Background: a camera plate is carried by two arms on a cross shaft that runs in two ball bearings. This arm must slide along the shaft while a spring sets the bearings' preload, and then lock there.

Dimensions from the tilt axis at the arm's inner face:
- The shaft is 6.34 mm in diameter and ends 9.9 mm outward. A washer, 15 mm across, is screwed onto that end.
- A wave spring, 12.4 mm outside and 1.9 mm high when fitted, pushes the arm inward from under the washer with 67 N. The washer must not touch the arm.
- A 22 mm spacer disc lies against the inner face.
- The plate, 25.4 mm wide, seats 32.65 mm from the axis, with two M3 screws 16 mm apart, 4.75 mm outward.
- The arm's share of the torque is 2 N m.
- 400 a year; dry use; it must release again for service.

Sliding first and locking afterwards calls for a clamp: a pin would fix the place before the spring could act. The tail is slit 1 mm wide from the bore to its end, and an M3 cross screw 7 mm behind the axis draws it shut. The screw passes freely through one half and threads into the other. Its head is sunk 4.5 mm, so nothing stands out.

The arm is 9.5 mm thick, which leaves 0.4 mm under the washer. The spring needs 1.9 mm, so it lies in a counterbore 1.5 mm deep and 12.8 mm wide. That leaves 8 mm of bore, of which 7.7 mm grips the shaft and 0.3 mm is lead-in.

The slit stays within the tail, so the end that carries the plate remains solid. It is 25.4 mm wide, like the plate, with M3 threads 8 mm deep.

Milling from 6061-T6 flat bar suits the flat shape. The bore is reamed to 6.35 mm, which gives it 0.01 mm of play on the shaft. The slit is cut after drilling and reaming, then the arm is anodised with the bore plugged: half of a 0.01 mm coat grows out of each wall, which would take 0.01 mm off the diameter and leave the arm no play to slide.

CAD program (CadQuery, mm):

```python
"""Clamp arm. Slit to the bore and drawn shut by a cross screw."""

import math
import cadquery as cq

REACH = 39  # tilt axis to payload face
LEAD_IN = 0.3
DRILL_POINT = 118
M3 = (3, 0.5, 2.5)
CLEAR = {M3: 3.4}
BORE = 6.35
SPRING_FITTED = 1.9
PRELOAD_GAP = 0.4
SPRING_SEAT_D, SPRING_SEAT_DEEP = 12.8, SPRING_FITTED - PRELOAD_GAP  # in the clamp arm
ARM_WIDE, ARM_THICK, ARM_TAIL, PLATE_THICK = 25.4, 9.5, 11.5, 6.35
ARM_LONG = REACH - PLATE_THICK
PLATE_SCREW_PITCH = 16
PLATE_TAP = 8
HEAD_SEAT_D = 6
SLIT, CLAMP_Y, CLAMP_SEAT_DEEP = 1, -7, 4.5


def tap_drill_depth(thread, depth):
    return depth + 1.6 * thread[1]


def tapped(thread, depth):
    """Blind tapped hole, as a tool with its mouth at the origin, running along -y."""
    r, drill_r = thread[0] / 2, thread[2] / 2
    drilled = tap_drill_depth(thread, depth)
    tip = drill_r / math.tan(math.radians(DRILL_POINT / 2))
    return (
        cq.Workplane("XY")
        .polyline([(0, 0), (r, 0), (r, -depth), (drill_r, -depth), (drill_r, -drilled), (0, -drilled - tip)])
        .close()
        .revolve(360, (0, 0, 0), (0, 1, 0))
    )


def arm_blank():
    """What both arms share; z runs outward from the inner face."""
    blank = (
        cq.Workplane("XY")
        .box(ARM_WIDE, ARM_TAIL + ARM_LONG, ARM_THICK, centered=(True, False, False))
        .translate((0, -ARM_TAIL, 0))
        .faces("<Z")
        .workplane(origin=(0, 0, 0))
        .cskHole(BORE, BORE + 2 * LEAD_IN, 90)
    )
    for i in (-1, 1):
        blank = blank.cut(
            tapped(M3, PLATE_TAP).translate((i * PLATE_SCREW_PITCH / 2, ARM_LONG, ARM_THICK / 2))
        )
    return blank


mouth = (ARM_WIDE / 2, CLAMP_Y, ARM_THICK / 2)
slit = (
    cq.Workplane("XY")
    .box(SLIT, ARM_TAIL, ARM_THICK, centered=(True, False, False))
    .translate((0, -ARM_TAIL, 0))
)

arm = (
    arm_blank()
    .faces(">Z")
    .workplane(origin=(0, 0, 0))
    .hole(SPRING_SEAT_D, SPRING_SEAT_DEEP)
    .faces(">X")
    .workplane(origin=mouth)
    .cboreHole(CLEAR[M3], HEAD_SEAT_D, CLAMP_SEAT_DEEP, ARM_WIDE / 2)
    .faces(">X")
    .workplane(origin=mouth)
    .hole(M3[0])
    .cut(slit)
)

result = arm
```
